- Body of a 1 mL insulin syringe: meters, shows the dose every 2 units, and gives two fingers a hold. Overdrawing should be felt.
- Datum: stopper's front face at zero; "ahead" is needleward.
- Stopper: rubber, 6.3 mm long, ribs 5.1 ±0.15 mm; wants 4 to 12% squeeze. Rod behind it: 4.4 mm across.
- Needle: 0.33 mm, from 0.3 to 20 mm ahead, 12.7 mm exposed; 22 N pull.
- Needle cap: soft, mouth 1.5 mm ahead, bore 4.15 then 3.95 mm, stepping 1.15 mm in.
- Plunger cap: soft, mouth 71.2 mm behind, bore 8.85 then 8.65 mm, same step.
- Caps grip by 0.05 to 0.25 mm; sterilising gas must pass, germs not.
- Thumb: 20 N, 11.5 bar inside.
- Travel slot: 22 × 15 mm.
- Tooling: ±0.05 mm; lips up to 0.05 mm.
- 50 million a year.

Users must see the stopper, so this is clear polypropylene, injection moulded in one piece. A 4.7 mm bore squeezes the ribs by 7.8% and gives 57.6 mm of stroke. It has no draft, because half a degree would change it by 1.2 mm over its length. The 0.7 mm wall sees under 5 MPa at 11.5 bar.

Two tapered wings, 18.4 by 11 mm, fit the slot where a round flange of that span wouldn't. The needle stands on a step, centred by a 0.35 mm throat that must beat ±0.05 mm, with a 5.25 mm adhesive well above it. The nose must be plasma-treated before gluing, because adhesive can't be trusted to hold 22 N on bare polypropylene.

The cap seats are 4.3 and 9.0 mm, each stepping down by 0.2 mm after 0.85 mm. Two grooves in each, half a turn apart, make the gas wind round that step. Ticks are 0.03 mm deep and a rear bead, only a light detent, is under 0.04 mm high, so both pass the lip limit. Ticks alone would let a dose be misread by 10 units, so black figures 2 mm high, from 0 at the needle end to 100, are printed beside the long ticks, which stand 5.8 mm apart. The tube is corona-treated first, because ink holds poorly on bare polypropylene.

The model, in FreeCAD:

```python
"""Barrel; heights are from the underside of the flange, 71.2 mm behind the brief's datum, and rise toward the needle."""

import FreeCAD as App
import Part
from FreeCAD import Vector
from math import acos, cos, degrees, hypot, pi, radians, sin, tan

DRAFT = 0.6
SLOPE = tan(radians(DRAFT))
FACE_SLOPE = 2 * SLOPE  # draft on the faces of the flange
BLEND = 0.25  # small fillets and lead-ins
BORE = 4.7  # it meters the dose, so it has no draft
BARREL_D, BARREL_REAR_D, BORE_LENGTH, SHOULDER = 6.1, 6.2, 71.2, 72.7
FLANGE_SPAN, FLANGE_T, FLANGE_EDGE_R, ROOT_R = 18.4, 1.9, 0.3, 0.6
FLANGE_WIDTH, FLANGE_TIP_R = 11, 2.5
COLLAR_D, COLLAR_END_D, COLLAR_BORE, COLLAR_LENGTH = 9, 8.5, 6.7, 6
BEAD_D, BEAD_Z, BEAD_RAMP, BEAD_R = 4.62, 3, 0.1, 0.1  # a detent for the stopper's ribs, low enough for the bore pin to draw through it
FUNNEL_D = 5.6  # leads the plunger in over the bead
COLLAR_BAND, NOSE_BAND = 2, 2  # stepped bands on which the caps grip and seal
GAS_W, GAS_DEPTH, GAS_ANGLE = 0.3, 0.1, 45  # a winding way under each cap: it passes the sterilising gas and traps germs
NOSE_D, POST_D, NOSE_LENGTH = 4.3, 2.4, 5.8
NOSE_RIB_T, NOSE_RIB_LENGTH = 0.8, 3.5  # four ribs keep the cap square and clear of the point
WELL_D, WELL_FLOOR_D = 1.2, 0.5  # the adhesive's well
THROAT_D, THROAT_LENGTH = 0.35, 1.5  # close guide that centres the needle and holds the adhesive back
PORT_D, PORT_LENGTH = 0.25, 0.3  # the needle's butt stands on the step round this port
NOSE_TOP = SHOULDER + NOSE_LENGTH
BUTT = BORE_LENGTH + PORT_LENGTH
CAPACITY = 1000
STROKE = CAPACITY / (pi * BORE**2 / 4)
STEPS, LONG_EVERY = 50, 5
TICK_W, TICK_DEPTH = 0.2, 0.03  # the ticks that the dose is read by: hairlines, so the tube is smooth and needs no split mould
TICK_START, SHORT_ARC, LONG_ARC = 155, 60, 85
GRIP = 0.15  # interference that holds and seals each cap

ORIGIN, AXIS = Vector(0, 0, 0), Vector(0, 0, 1)


def ring(points, angle=360, chamfers={}, fillets={}):
    """Revolves the outline through these radii and heights; chamfers and fillets give the sizes at its corners, save the last."""
    corners = [Vector(r, 0, z) for r, z in points]
    pieces, last = [], corners[-1]
    for i, point in enumerate(points):
        start = end = corners[i]
        blend = []
        if point in chamfers or point in fillets:
            back = (corners[i - 1] - corners[i]).normalize()
            ahead = (corners[i + 1] - corners[i]).normalize()
            half = back.getAngle(ahead) / 2
            size = chamfers[point] if point in chamfers else fillets[point] / tan(half)
            start, end = corners[i] + back * size, corners[i] + ahead * size
            if point in chamfers:
                blend = [Part.LineSegment(start, end)]
            else:
                radius = fillets[point]
                middle = corners[i] + (back + ahead).normalize() * (radius / sin(half) - radius)
                blend = [Part.Arc(start, middle, end)]
        pieces += [Part.LineSegment(last, start), *blend]
        last = end
    return Part.Face(Part.Wire([piece.toShape() for piece in pieces])).revolve(ORIGIN, AXIS, angle)


def flange_top(r):
    """The point of the flange's top face at this radius."""
    return r, FLANGE_T - FACE_SLOPE * r


def band_outline(band_d, band_length):
    """Radius and height of a band's corners, from the face that its cap seats on; it steps in by the depth of the gas way."""
    r, step = band_d / 2, (band_length - GAS_W) / 2
    return [(r, 0), (r, step), (r - GAS_DEPTH, step), (r - GAS_DEPTH, band_length)]


def gas_grooves(band_d, band_length, end):
    """Two grooves, half a turn apart: one from under the cap's mouth to the band's step, one from the step to the seat's end."""
    _, _, (r, step), band_end = band_outline(band_d, band_length)
    floor = [(x - GAS_DEPTH, z) for x, z in ((r, step), band_end, end)]
    arc = degrees(GAS_W / r)
    mouth_groove = ring([(r, -GAS_DEPTH), (band_d, -GAS_DEPTH), (band_d, step), (r, step)], arc)
    seat_groove = ring([*floor, (band_d, end[1]), (band_d, step)], arc)
    return Part.makeCompound([
        mouth_groove.rotated(ORIGIN, AXIS, GAS_ANGLE),
        seat_groove.rotated(ORIGIN, AXIS, GAS_ANGLE + 180),
    ])


# finger flange: tapered wings with round tips
tip_x = FLANGE_SPAN / 2 - FLANGE_TIP_R
normal = acos((FLANGE_WIDTH / 2 - FLANGE_TIP_R) / tip_x)
waist_x, waist_y = FLANGE_WIDTH / 2 * cos(normal), FLANGE_WIDTH / 2 * sin(normal)
wing_x, wing_y = tip_x + FLANGE_TIP_R * cos(normal), FLANGE_TIP_R * sin(normal)
outline = Part.Wire([
    piece.toShape()
    for piece in (
        Part.LineSegment(Vector(waist_x, waist_y, 0), Vector(wing_x, wing_y, 0)),
        Part.Arc(Vector(wing_x, wing_y, 0), Vector(FLANGE_SPAN / 2, 0, 0), Vector(wing_x, -wing_y, 0)),
        Part.LineSegment(Vector(wing_x, -wing_y, 0), Vector(waist_x, -waist_y, 0)),
        Part.Arc(Vector(waist_x, -waist_y, 0), Vector(0, -FLANGE_WIDTH / 2, 0), Vector(-waist_x, -waist_y, 0)),
        Part.LineSegment(Vector(-waist_x, -waist_y, 0), Vector(-wing_x, -wing_y, 0)),
        Part.Arc(Vector(-wing_x, -wing_y, 0), Vector(-FLANGE_SPAN / 2, 0, 0), Vector(-wing_x, wing_y, 0)),
        Part.LineSegment(Vector(-wing_x, wing_y, 0), Vector(-waist_x, waist_y, 0)),
        Part.Arc(Vector(-waist_x, waist_y, 0), Vector(0, FLANGE_WIDTH / 2, 0), Vector(waist_x, waist_y, 0)),
    )
])
wings = Part.Face(outline).extrude(Vector(0, 0, 3 * FLANGE_T)).translated(Vector(0, 0, -FLANGE_T))
surround = Part.makeCylinder(2 * FLANGE_SPAN, 3 * FLANGE_T, Vector(0, 0, -FLANGE_T)).cut(wings)

# collar, tube and nose, with a round flange that is then trimmed to its outline
collar_end, root = (COLLAR_END_D / 2, -COLLAR_LENGTH), flange_top(BARREL_REAR_D / 2)
collar_band = [(r, -z) for r, z in reversed(band_outline(COLLAR_D, COLLAR_BAND))]
nose_band = [(r, SHOULDER + z) for r, z in band_outline(NOSE_D, NOSE_BAND)]
collar = collar_end, *collar_band
flange = (FLANGE_SPAN, FACE_SLOPE * (FLANGE_SPAN - COLLAR_D / 2)), flange_top(FLANGE_SPAN)
shoulder, band_end = (BARREL_D / 2, SHOULDER), nose_band[-1]
post_top = (POST_D / 2 - SLOPE * (NOSE_LENGTH - NOSE_BAND), NOSE_TOP)
nose = *nose_band, (POST_D / 2, SHOULDER + NOSE_BAND), post_top
outside = ring(
    [(0, -COLLAR_LENGTH), *collar, *flange, root, shoulder, *nose, (0, NOSE_TOP)],
    chamfers={collar_end: BLEND, band_end: BLEND},
    fillets={shoulder: BLEND, post_top: BLEND, root: ROOT_R},
)
barrel = outside.cut(surround)
rims = [
    edge for edge in barrel.Edges
    if all(hypot(v.X, v.Y) > FLANGE_WIDTH / 2 - BLEND for v in edge.Vertexes)
    and edge.BoundBox.ZLength < FLANGE_T / 2
]
barrel = barrel.makeFillet(FLANGE_EDGE_R, rims)

# the nose's ribs follow the inside of the cap
rib_z = SHOULDER + NOSE_BAND - BLEND
rib_y = (NOSE_D - 2 * GAS_DEPTH - GRIP - NOSE_RIB_T) / 2
foot, crest = NOSE_RIB_T / 2, NOSE_RIB_T / 2 - SLOPE * NOSE_RIB_LENGTH
web = Part.Face(Part.makePolygon([
    Vector(-foot, -rib_y, 0),
    Vector(foot, -rib_y, 0),
    Vector(crest, -rib_y, NOSE_RIB_LENGTH),
    Vector(-crest, -rib_y, NOSE_RIB_LENGTH),
    Vector(-foot, -rib_y, 0),
])).extrude(Vector(0, 2 * rib_y, 0))
rib_end = Part.makeCone(foot, crest, NOSE_RIB_LENGTH, Vector(0, rib_y, 0), AXIS, 180)
rib = web.fuse([rib_end, rib_end.rotated(ORIGIN, AXIS, 180)]).removeSplitter()
rib = rib.translated(Vector(0, 0, rib_z))
barrel = barrel.fuse([rib, rib.rotated(ORIGIN, AXIS, 90)])
rib_ends = [
    edge for edge in barrel.Edges
    if all(
        abs(v.Z - rib_z - NOSE_RIB_LENGTH) < 0.001 and hypot(v.X, v.Y) > POST_D / 2
        for v in edge.Vertexes
    )
]
barrel = barrel.makeFillet(BLEND, rib_ends)

# grooves for the sterilising gas
nose_grooves = gas_grooves(NOSE_D, NOSE_BAND, (NOSE_D / 2, NOSE_LENGTH)).translated(Vector(0, 0, SHOULDER))
collar_grooves = gas_grooves(COLLAR_D, COLLAR_BAND, (COLLAR_END_D / 2, COLLAR_LENGTH)).rotated(ORIGIN, Vector(0, 1, 0), 180)
barrel = barrel.cut(nose_grooves).cut(collar_grooves)

# collar's hollow, funnel, bead and metering bore; the needle's port, seat, throat and well
hollow, bead, floor = (COLLAR_BORE / 2, 0), (BEAD_D / 2, BEAD_Z), (BORE / 2, BORE_LENGTH)
seat = (PORT_D / 2, BORE_LENGTH), (PORT_D / 2, BUTT), (THROAT_D / 2, BUTT), (THROAT_D / 2, BUTT + THROAT_LENGTH)
well = (WELL_FLOOR_D / 2, BUTT + THROAT_LENGTH + BLEND), (WELL_D / 2, NOSE_TOP)
inside = ring(
    [(0, -COLLAR_LENGTH), (COLLAR_BORE / 2 + SLOPE * COLLAR_LENGTH, -COLLAR_LENGTH), hollow, (FUNNEL_D / 2, 0),
     bead, (BORE / 2, BEAD_Z + BEAD_RAMP), floor, *seat, *well, (0, NOSE_TOP)],
    fillets={hollow: BLEND, floor: BLEND, bead: BEAD_R},
)
barrel = barrel.cut(inside)

# hairline ticks, with zero at the floor of the bore; the figures printed beside the long ones aren't drawn
taper = (root[0] - shoulder[0]) / (SHOULDER - root[1])
heights = [BORE_LENGTH - STROKE * i / STEPS for i in range(STEPS + 1)]
notches = []
for i, z in enumerate(heights):
    r = BARREL_D / 2 + taper * (SHOULDER - z)
    arc = SHORT_ARC if i % LONG_EVERY else LONG_ARC
    notch = ring([(r - TICK_DEPTH, z), (r + TICK_DEPTH, z - TICK_W), (r + TICK_DEPTH, z + TICK_W)], arc)
    notches.append(notch.rotated(ORIGIN, AXIS, TICK_START))
barrel = barrel.cut(notches)

result = barrel
Part.show(result)
```
